Inside the hollow base of a robot, a small circuit board has to be mounted from below before the base is set on its stand. This part carries it.

- The base's underside has a recess 61 × 147 mm with 6.5 mm corners, 3.5 mm deep, with M3 threads 20 mm either side of its centre along the short way and 63 mm along the long way.
- The recess is open to the hollow above it over its full short way and the middle 118 mm of its long way, so that only its two ends give a seat.
- Nothing may stand out below the base, which is bolted down on a flat plate.
- The board, 56 × 76 mm, has four holes on 48 × 68 mm. It needs at least 4 mm of air beneath it, and its centre lies 14 mm off the recess's centre along the long way.
- The board is fitted on the bench with screws from above.
- Plugs are pushed onto it later by hand, with some tens of newtons.
- 1,000 a year.

A flat bottom is the strictest demand, so the fixing screws are countersunk. An M3 countersink, 6.7 mm wide over a 3.4 mm hole, is 1.65 mm deep. In 2 mm sheet only a thin edge would be left under the head, so the tray is 3 mm thick. In the 3.5 mm recess its underside then stays 0.5 mm above the stand.

The outline, 60 × 146 mm with 6 mm corners, leaves 0.5 mm all round. It is laser cut from DC01 steel, countersunk in a jig and zinc plated.

The board stands on four self-clinching M3 standoffs, 8 mm long, pressed into 4.2 mm holes, which leaves 5 mm of air. They are flush below, need no nuts and let the board be screwed on from above. Steel of this thickness hardly gives when plugs are pushed home across the 126 mm between its screws.

The model, in build123d:

```python
"""Board tray."""

from typing import NamedTuple
from build123d import *

DOWN = (0, 0, -1)
UNDER = (Align.CENTER, Align.CENTER, Align.MAX)
PITCH = {3: 0.5, 4: 0.7, 5: 0.8, 8: 1.25, 10: 1.5}  # ISO 261
CLEARANCE = {3: 3.4, 4: 4.5, 5: 5.5, 8: 9}  # ISO 273, medium
STANDOFF_HOLE = 4.2


class Holes(NamedTuple):
    """Like holes: their mouths, and the way that these face."""
    at: list
    out: tuple
    d: float
    depth: float
    kind: str = "drill"
    through: bool = True
    bore: tuple = ()  # counterbore: diameter, depth
    sink: float = 0  # countersink diameter


def tapped(at, out, m, depth, through=False):
    return Holes(at, out, m, depth, "tap", through)


def both_sides(xs, y, z):
    return [(x, side * y, z) for x in xs for side in (1, -1)]


def at_height(holes, z, x=0):
    return [(p[0] + x, p[1], z) for p in holes.at]


TRAY_X, TRAY_SIZE, TRAY_CORNER, TRAY_RECESS = -80, (60, 146, 3), 6, 3.5
BASE_TRAY_HOLES = tapped(both_sides((TRAY_X - 20, TRAY_X + 20), 63, TRAY_RECESS), DOWN, 3, 6)
BOARD_SIZE = (56, 76, 1.6)
BOARD_Y = -14
BOARD_HOLES = (48, 68)


def cut(*groups):
    """Drills, taps and reams hole groups in the part under way."""
    for h in groups:
        with Locations([Plane(p, z_dir=h.out).location for p in h.at]):
            Cylinder(h.d / 2, h.depth, align=UNDER, mode=Mode.SUBTRACT)
            if not h.through:
                Cylinder(core_size(h) / 2, core_depth(h), align=UNDER, mode=Mode.SUBTRACT)
            if h.bore:
                Cylinder(h.bore[0] / 2, h.bore[1], align=UNDER, mode=Mode.SUBTRACT)
            if h.sink:
                Cone(0, h.sink / 2, h.sink / 2, align=UNDER, mode=Mode.SUBTRACT)


def core_size(h):
    return {"drill": h.d, "tap": h.d - PITCH.get(h.d, 0), "ream": round(h.d - 0.2, 1)}[h.kind]


def core_depth(h):
    return h.depth + {"drill": 0, "tap": 2 * PITCH.get(h.d, 0), "ream": 1}[h.kind]


def pierce(d, places):
    with Locations([p[:2] for p in places]):
        Circle(d / 2, mode=Mode.SUBTRACT)


BOARD_SCREWS = both_sides((-BOARD_HOLES[0] / 2, BOARD_HOLES[0] / 2), BOARD_HOLES[1] / 2, BOARD_SIZE[2])
TRAY_HOLES = Holes(at_height(BASE_TRAY_HOLES, 0, -TRAY_X), DOWN, CLEARANCE[3], TRAY_SIZE[2], sink=6.7)


def tray_blank():
    with BuildSketch(mode=Mode.PRIVATE) as plan:
        RectangleRounded(*TRAY_SIZE[:2], TRAY_CORNER)
        pierce(STANDOFF_HOLE, [(x, y + BOARD_Y) for x, y, _ in BOARD_SCREWS])
    return plan.sketch


with BuildPart() as part:
    extrude(tray_blank(), TRAY_SIZE[2])
    cut(TRAY_HOLES)

result = part.part
```
